This block hangs under a fork's carrier and holds a sprung clamp lever and the jaw below it. Datum: middle of the fork's mounting face; Z out along the fork, Y up, X across.

- Carrier: underside at Y 13, two M5 screws at X ±6, Z 53.5, reaching 9.5 mm into the block.
- Front plate: back face at Z 60, lower edge at Y 0. The block should square itself on that face.
- Lever: 12 mm wide, on a 4 mm pin at Y -36, Z 63. When empty, its tail rests on the block at Y -3.
- Jaw: bolts up against Y -41.5 with two M3 screws at X ±10, Z 56; its key, 12 mm wide, enters the lever's slot.

The fingers on each side can come in to X ±18.75. Pin load is about 31 N from the clamp, plus 25 N when a plate is pushed home. 2,000 a year.

Loads are small; what matters is that pin, jaw and carrier faces are true to each other. A block milled from 6061-T6 does that, and anodising protects it.

It is 28 mm wide, so a stock 4 x 28 pin ends flush and the fingers keep 4.75 mm of room at their closest. A slot 12.2 mm wide runs up from below to Y -3. It guides the lever with 0.2 mm of play, keys the jaw, and its roof is the lever's rest. Two cheeks of 7.9 mm remain; even 56 N on the pin gives them under 1 MPa of bearing pressure.

The pin is pressed into both cheeks, and the lever turns on it.

Above Y -0.5 the front is stepped back to Z 60. That face squares the block on the front plate before its screws are finally tightened, while the cheeks run on below to Z 68 and leave 3 mm of metal in front of the pin.

The M5 threads are 11 mm deep and end above the slot's roof.

The model, in OpenSCAD:

```openscad
// Centre block.

$fn = 96;

PITCH = [[2.5, 0.45], [3, 0.5], [4, 0.7], [5, 0.8], [8, 1.25]];
TAP_DRILL = [[2.5, 2.05], [3, 2.5], [4, 3.3], [5, 4.2], [8, 6.8]];
TAP_RUN = 1.7; // pitches drilled beyond a thread
LEAD_IN = 0.4;
PIN_PRESS = 0.02;
SIDES = [1, -1];
CARRIER_L = 60;
WING_LOW = 13;
FRONT_ROW_Z = 53.5;
BLOCK_SCREW_X = 6;
BLOCK_SCREWS = [for (s = SIDES) [s * BLOCK_SCREW_X, WING_LOW, FRONT_ROW_Z]];
BLOCK_BACK = 46;
BLOCK_FRONT = 68;
BLOCK_STEP = -0.5;
BLOCK_W = 28;
BLOCK_LOW = -41.5;
BLOCK_ROOF = -3;
BLOCK_THREAD = 11;
LEVER_PLAY = 0.2;
PIVOT_Y = -36;
PIVOT_Z = 63;
PIVOT_D = 4;
LEVER_W = 12;
ANVIL_HOLES = [for (s = SIDES) [s * 10, BLOCK_LOW, 56]];
ANVIL_THREAD = 7.5;

half = BLOCK_W / 2;
slot = (LEVER_W + LEVER_PLAY) / 2;
eps = 0.01;

// Cutters go down from the origin and stand eps proud of the face.
module bore(d, depth, lead_in = 0) {
    translate([0, 0, -depth])
        cylinder(d = d, h = depth + eps);
    if (lead_in > 0)
        translate([0, 0, -lead_in])
            cylinder(r1 = d / 2, r2 = d / 2 + lead_in + eps, h = lead_in + eps);
}

module tapped(m, depth) {
    bore(m, depth);
    bore(lookup(m, TAP_DRILL), depth + TAP_RUN * lookup(m, PITCH));
}

module block(xs, ys, zs) {
    translate([xs[0], ys[0], zs[0]])
        cube([xs[1] - xs[0], ys[1] - ys[0], zs[1] - zs[0]]);
}

// Lever slot, with a chamfered mouth
module lever_slot() {
    mouth = slot + LEAD_IN + eps;
    translate([0, 0, BLOCK_BACK - eps])
        linear_extrude(BLOCK_FRONT - BLOCK_BACK + 2 * eps)
            polygon([
                [-mouth, BLOCK_LOW - eps],
                [mouth, BLOCK_LOW - eps],
                [slot, BLOCK_LOW + LEAD_IN],
                [slot, BLOCK_ROOF],
                [-slot, BLOCK_ROOF],
                [-slot, BLOCK_LOW + LEAD_IN]
            ]);
}

difference() {
    block([-half, half], [BLOCK_LOW, WING_LOW], [BLOCK_BACK, BLOCK_FRONT]);

    // squares it on the front plate
    block([-half - eps, half + eps], [BLOCK_STEP, WING_LOW + eps], [CARRIER_L, BLOCK_FRONT + eps]);

    lever_slot();

    for (p = BLOCK_SCREWS)
        translate(p) rotate([-90, 0, 0])
            tapped(5, BLOCK_THREAD);

    translate([half, PIVOT_Y, PIVOT_Z]) rotate([0, 90, 0])
        bore(PIVOT_D - PIN_PRESS, BLOCK_W + eps, LEAD_IN);

    for (p = ANVIL_HOLES)
        translate(p) rotate([90, 0, 0])
            tapped(3, ANVIL_THREAD);
}
```
